A sonde hangs outboard of a submersible's ballast pod, while the only firm base is a plate inboard of it. This part bridges the two. Datum: x aft from mid-hull, y to starboard, z up from the hull axis; mm.
- Base: plastic plate, top at z -58, with M5 screws from below at (-56.5, -47.5), (-56.5, -25) and (-79, -26), reaching 9 in.
- Sonde collar: top face at z -45.5, with M5 screws from below at (-102, -80.5), (-90, -80.5) and (-90, -106), reaching 7.5 in.
- The pod in between fills y -55 to -73, up to z -46.
- Above are the hull, radius 51 about the datum axis, and a lamp whose underside is at z -30. A support begins at x -50.
- Load: 50 N in any direction across the sonde's foot, at z -383.
- Sea water; 250 a year.

The load at the foot acts about 340 mm below the arm and makes 17 N m. There is little height to carry it, because the arm must pass between pod and lamp. I make it 8 mm thick, from z -45.5 to -37.5, which clears the pod by 0.5 mm.

The weakest section crosses the two collar screws at y -80.5. It is 25 mm wide less two 5 mm holes: 17,000 / (15 x 8² / 6) = 106 MPa. Acetal would yield at about 65, so the part is 6061-T6, milled from solid and anodised.

A 13.5 mm riser stands just inboard of the pod. The foot is 9 mm thick, which gives the M5 screws their thread and stays under the round of the hull. It spreads the screws so that the single one has a 28 mm lever to the far edge, and sees 0.6 kN. All holes are tapped through, so no nuts are needed in places a spanner can't reach.

CAD program (build123d, mm):

```python
"""Sonde bracket. Bolted through the skid plate, it reaches over the port pod to the collar. 50 N at the sonde's foot pull 0.6 kN on a screw."""

from build123d import *

M5 = (5, 0.8)
SKID_TOP = -58
POD_TOP = -46
COLLAR_TOP = POD_TOP + 0.5
COLLAR_SCREWS = [(-102, -80.5), (-90, -80.5), (-90, -106)]
BRACKET = [(-51, -19), (-85, -19), (-85, -42), (-108, -73), (-108, -85), (-96, -112), (-83, -112), (-83, -78), (-51, -56)]
BRACKET_TOP, BRACKET_FOOT, BRACKET_RISER, BRACKET_SCREWS = COLLAR_TOP + 8, SKID_TOP + 9, (-54.5, -41), [(-56.5, -47.5), (-56.5, -25), (-79, -26)]


def bracket_plan():
    with BuildSketch(Plane.XY.offset(SKID_TOP)) as plan:
        Polygon(*BRACKET, align=None)
        fillet(plan.vertices(), 5.5)
    return plan.sketch


outboard, inboard = BRACKET_RISER
with BuildPart() as bracket:
    extrude(bracket_plan(), BRACKET_TOP - SKID_TOP, dir=(0, 0, 1))
    with Locations((0, outboard, COLLAR_TOP)):
        Box(300, 100, 20, align=(Align.CENTER, Align.MAX, Align.MAX), mode=Mode.SUBTRACT)
    with Locations((0, inboard, BRACKET_FOOT)):
        Box(300, 100, 20, align=(Align.CENTER, Align.MIN, Align.MIN), mode=Mode.SUBTRACT)
    with Locations(*[(x, y, BRACKET_TOP) for x, y in BRACKET_SCREWS + COLLAR_SCREWS]):
        Hole(M5[0] / 2)

result = bracket.part
```
